A washing machine door, 3 kg and 450 mm across, hangs from this piece, which stays on the cabinet while the door turns from 3° past shut to 170° open. Measure from the middle of the upright pivot axis.
- Cabinet face: 28.2 mm behind the axis. M4 countersunk screws 12.5 mm inboard, at ±70 mm height; 4.4 mm locating holes on that line at ±57.5 mm.
- Door bearings: four blind bores, 7.2 mm across and 8.2 mm deep, with mouths 5.7 mm above and below heights of ±35 mm.
- Between each pair of mouths the door has a slot 11.8 mm wide.
- The door's rim sweeps a radius of 21.3 mm about the axis.
- Wide open, flat seats in the door land 12 to 17 mm from the axis, on a line 35° inboard of square to the cabinet.
- At 3° past shut, a rib of the door lands on the side of each arm that faces away from the cabinet, 14.3 mm inboard of the axis and 3.9 mm behind it.
- Load: 100 N on the door's free edge, 434 mm from the axis, plus the door's weight 209 mm out.
- Damp air; 200,000 a year.

Between the sweeping rim at 21.3 mm and the cabinet at 28.2 mm there is room for a plate only. I make it 5.7 mm thick, starting at 22.5 mm, with two cranked arms that reach round the rim to the axis. Zinc die casting gives plate, arms, pivots and locating pegs in one piece; only the screw holes are drilled.

The plate is 151 mm long, to hold the screws. Pockets 2 mm deep leave a rim and cross ribs, and the metal stays solid over the arms and round the screws.

Each arm is 11 mm wide in its slot and ends in 7 mm pivots on both sides. A flat on its crank meets the door's seat at 170°.

The load gives about 50 N m, or 710 N per arm over their 70 mm spacing. With the door some 45° open, this acts 22 mm from the middle of the throat. The section there, 10.4 × 8.4 mm less a small flute, has a modulus of about 100 mm³: 155 MPa in bending. With the corner I expect 180 to 220 MPa, against a yield of about 220. There is no reserve, so this must be tested.

The model, in CadQuery:

```python
"""Hinge. The origin is the middle of the pivot axis; y is up along that axis, z points to the cabinet and -x is inboard."""

from math import atan2, cos, degrees, hypot, radians, sin, tan
import cadquery as cq

SWING = 170
STOP_SLOPE = 45
PLATE_Z, PLATE_TOP, PLATE_L, POCKET_DEPTH = 22.5, 28.2, 151, 2
PLATE_IN, PLATE_WAIST, PLATE_END, PLATE_OUT = -19.5, -16, -4, 8.5  # x of its edges
PLATE_RIM, PLATE_RIB, PAD_D, POCKET_DRAFT = 2, 2.2, 5.4, 6
PADS = [(-15, 29), (3.5, 29), (-16, 42), (1.5, 42)]  # ejector pads, where the ribs meet the rim
FIX_X, FIX_Y, FIX_D, FIX_SINK = -12.5, 70, 4.5, 9  # for ISO 10642 M4 screws into the cabinet
PEG_Y, PEG_D, PEG_H = 57.5, 4, 4
ARM_Y, ARM_W, ARM_T, ARM_DRAFT, DIE_DRAFT = 35, 11, 7.5, 1.2, 2.2
ARM_RISE, THROAT_REACH, THROAT_R, HAUNCH_X = 30, 21, 3, -6
FLUTE_W, FLUTE_X, FLUTE_Z = 2.8, -12.8, 6  # its floor and lower end
TRUNNION_D, TRUNNION_L = 7, 8.2


def slope(angle):
    return tan(radians(angle))


def outline(points, reach, plane="XZ"):
    """A closed outline, extruded by reach to both sides; a third number rounds that corner."""
    corners = [p[:2] for p in points]
    sketch = cq.Sketch().polygon(corners + corners[:1])
    for x, y, radius in (p for p in points if len(p) == 3):
        sketch = sketch.reset().vertices(cq.selectors.NearestToPointSelector((x, y, 0))).fillet(radius)
    return cq.Workplane(plane).workplane(offset=-reach).placeSketch(sketch.reset()).extrude(2 * reach)


def rib(x0, x1, y0, y1, tip, root, draft):
    """A drafted rib with this plan at z = tip, growing by its draft toward z = root."""
    way, height = (1 if tip > root else -1), abs(tip - root)
    growth = 2 * height * slope(draft)
    plane = cq.Plane(((x0 + x1) / 2, (y0 + y1) / 2, root), (1, 0, 0), (0, 0, way))
    return cq.Workplane(plane).rect(x1 - x0 + growth, y1 - y0 + growth).extrude(height, taper=draft)


def web(start, end, thickness, tip, root, draft):
    """A drafted rib between two points of the plan."""
    dx, dy = end[0] - start[0], end[1] - start[1]
    return (
        rib(0, hypot(dx, dy), -thickness / 2, thickness / 2, tip, root, draft)
        .rotate((0, 0, 0), (0, 0, 1), degrees(atan2(dy, dx)))
        .translate((start[0], start[1], 0))
    )


def post(x, y, d, tip, root, draft):
    """A drafted round boss or core pin, d across at z = tip."""
    height = abs(root - tip)
    way = cq.Vector(0, 0, 1 if root > tip else -1)
    return cq.Workplane(obj=cq.Solid.makeCone(d / 2, d / 2 + height * slope(draft), height, cq.Vector(x, y, tip), way))


def rod(d, length):
    """A round bar along y, on the pivot axis and centred on y = 0."""
    return cq.Workplane("XZ", origin=(0, length / 2, 0)).circle(d / 2).extrude(length)


def plate_outline(inset=0):
    end, waist = PLATE_L / 2, ARM_Y - ARM_W / 2 - 1
    wire = (
        cq.Workplane()
        .moveTo(PLATE_IN, waist)
        .threePointArc((PLATE_WAIST, 0), (PLATE_IN, -waist))
        .lineTo(PLATE_IN, -end)
        .lineTo(PLATE_END, -end)
        .threePointArc((PLATE_OUT, 0), (PLATE_END, end))
        .lineTo(PLATE_IN, end)
        .close()
        .val()
    )
    if inset:
        return cq.Sketch().face(wire.offset2D(-inset, "intersection")[0])
    return cq.Sketch().face(wire).vertices("<Y or >Y").fillet(2.5).reset()


def above_plate():
    """All that lies above the plate's underside, which is drafted both ways from the parting."""
    reach = PLATE_L
    lift = PLATE_Z + reach * slope(DIE_DRAFT)
    return outline([(-reach, lift), (0, PLATE_Z), (reach, lift), (reach, reach), (-reach, reach)], reach)


def arm_band():
    """The band in which an arm lies, widest at the parting."""
    sides = [(x, ARM_W / 2 - abs(x) * slope(ARM_DRAFT)) for x in (PLATE_IN - 2, 0, ARM_T)]
    return outline(sides + [(x, -w) for x, w in reversed(sides)], PLATE_TOP, "XY")


def hinge_arm():
    """A cranked arm that ends in trunnions, centred on y = 0."""
    rise, stop, r, back = radians(ARM_RISE), radians(SWING - STOP_SLOPE), ARM_T / 2, PLATE_IN + 0.3
    crank = outline(
        [
            (back, PLATE_Z + 1.5),
            (back, -back * tan(rise) - r / cos(rise), 7),
            (-r * sin(rise), -r * cos(rise)),
            (0, r),
            (ARM_T * cos(stop), ARM_T * sin(stop), 4),
            (THROAT_REACH * cos(stop), THROAT_REACH * sin(stop), THROAT_R),
            (HAUNCH_X, PLATE_Z - 1.5, 8),
            (r - 1, PLATE_Z + 0.3),
            (r - 1, PLATE_Z + 1.5),
        ],
        ARM_W,
    )
    # a flute cores knee and haunch, and is shallow in the throat between them
    flute = (
        rib(0.8 - PLATE_Z, -FLUTE_Z, -FLUTE_W / 2, FLUTE_W / 2, FLUTE_X, 0, DIE_DRAFT)
        .edges()
        .fillet(0.8)
        .rotate((0, 0, 0), (0, 1, 0), 90)
    )
    trunnion = rod(TRUNNION_D, ARM_W + 2 * TRUNNION_L).edges("%CIRCLE").chamfer(0.6)
    return crank.union(rod(ARM_T, 2 * ARM_W)).intersect(arm_band()).cut(flute).union(trunnion)


def hinge_casting():
    """A cross-ribbed plate with two pegs, and two cranked arms that end in trunnions."""
    centre = ((PADS[0][0] + PADS[1][0]) / 2, 0)
    pads = [centre] + [(x, side * y) for x, y in PADS for side in (-1, 1)]
    pegs = [(FIX_X, -PEG_Y), (FIX_X, PEG_Y)]
    floor = PLATE_TOP - POCKET_DEPTH

    tray = (
        cq.Workplane()
        .placeSketch(plate_outline(PLATE_RIM))
        .extrude(POCKET_DEPTH, taper=POCKET_DRAFT)
        .rotate((0, 0, 0), (1, 0, 0), 180)
        .translate((0, 0, PLATE_TOP))
    )
    webs = [post(x, y, PAD_D, PLATE_TOP + 0.5, floor - 0.5, POCKET_DRAFT) for x, y in pads + pegs]
    for side in (-1, 1):
        for y in (side * ARM_Y, side * FIX_Y):  # solid over the arms and round the fixing holes
            webs.append(rib(2 * PLATE_IN, 2 * PLATE_OUT, y - ARM_W / 2, y + ARM_W / 2, PLATE_TOP + 0.5, floor - 0.5, POCKET_DRAFT))
        for (x0, y0), (x1, y1) in ((centre, PADS[0]), (centre, PADS[1]), ((FIX_X, PEG_Y), PADS[3]), ((FIX_X, PEG_Y), (FIX_X, FIX_Y))):
            webs.append(web((x0, side * y0), (x1, side * y1), PLATE_RIB, PLATE_TOP + 0.5, floor - 0.5, POCKET_DRAFT))
    pockets = cq.Workplane(obj=tray.val().cut(*[w.val() for w in webs]).clean())
    pockets = pockets.edges("<Z").fillet(0.35)

    hinge = (
        cq.Workplane(origin=(0, 0, PLATE_Z - 0.5))
        .placeSketch(plate_outline())
        .extrude(PLATE_TOP - PLATE_Z + 0.5, taper=DIE_DRAFT)
        .intersect(above_plate())
        .cut(pockets)
    )
    for x, y in pads:  # ejector marks
        hinge = hinge.cut(post(x, y, PAD_D - 1.4, PLATE_TOP - 0.3, PLATE_TOP + 1, 10))
    for x, y in pegs:
        hinge = hinge.union(post(x, y, PEG_D, PLATE_TOP + PEG_H, PLATE_TOP, DIE_DRAFT))
    hinge = hinge.edges(">Z").chamfer(0.5)

    arm = hinge_arm()
    for y in (-ARM_Y, ARM_Y):
        hinge = hinge.union(arm.translate((0, y, 0)))
    return hinge


# a countersunk screw hole, entered from the plate's sloping underside
depth = 2 * (PLATE_TOP - PLATE_Z)
screw = (
    cq.Workplane("XZ")
    .polyline(
        [
            (0, -depth),
            (FIX_SINK / 2, -depth),
            (FIX_SINK / 2, 0),
            (FIX_D / 2, (FIX_SINK - FIX_D) / 2),
            (FIX_D / 2, depth),
            (0, depth),
        ]
    )
    .close()
    .revolve(360, (0, 0, 0), (0, 1, 0))
)

hinge = hinge_casting()
for y in (-FIX_Y, FIX_Y):
    hinge = hinge.cut(screw.translate((FIX_X, y, PLATE_Z - FIX_X * slope(DIE_DRAFT))))

result = hinge
```
